- Fine correction of the balance of a vibrating feeder bowl. The fitter adds or removes pieces until the bowl feeds evenly.
- Sits between a tapped pad, 25 x 50 mm and 15 thick, and a balance weight of 112 x 70 mm, 15 thick. Both are centred on the same point.
- Two M8 x 30 screws, 26 mm apart along the 70 mm side and symmetrical about the centre, pass through the weight into the pad. A 2 mm lock washer lies under each head. The screws must enter the pad by at least 8 mm.
- Correction wanted: steps of 100 g at most, about 250 g in all.
- Shakes at 88 Hz with up to 70 m/s² along the bowl's circumference.
- Dry indoor air; the piece stays in view.
- 600 a year, three to a machine.

The screws leave 30 - 2 - 15 - 8 = 5 mm for the whole stack, so mass has to come from area. I give the plate the full 112 x 70 mm of the weight, which adds the most per millimetre without sticking out.

In 304 stainless, 1.5 mm thick, one plate weighs about 91 g. Three make 275 g and 4.5 mm, and the screws still enter the pad by 8.5 mm.

Two 9 mm holes, 26 apart, clear the M8 screws. At 70 m/s² a plate pulls with only about 6 N, which the clamped joint holds by friction. It is a flat laser-cut blank with no bends, and passivating is enough finish.

The model, in FreeCAD:

```python
"""Trim plate. Clamped under the balance weight; the feeding trial settles how many stay."""

import FreeCAD as App
import Part
from FreeCAD import Vector

CLEARANCE = {3: 3.4, 4: 4.5, 8: 9, 10: 11}  # ISO 273 medium
WEIGHT = (112, 70, 15)
WEIGHT_HOLES = 26
TRIM_PLATE = (*WEIGHT[:2], 1.5)
size = TRIM_PLATE
pitch = WEIGHT_HOLES
hole = CLEARANCE[8]

bar = Part.makeBox(*size, Vector(-size[0] / 2, -size[1] / 2, 0))
for y in (-pitch / 2, pitch / 2):
    bar = bar.cut(Part.makeCylinder(hole / 2, size[2] + 2, Vector(0, y, -1)))

result = bar
Part.show(result)
```
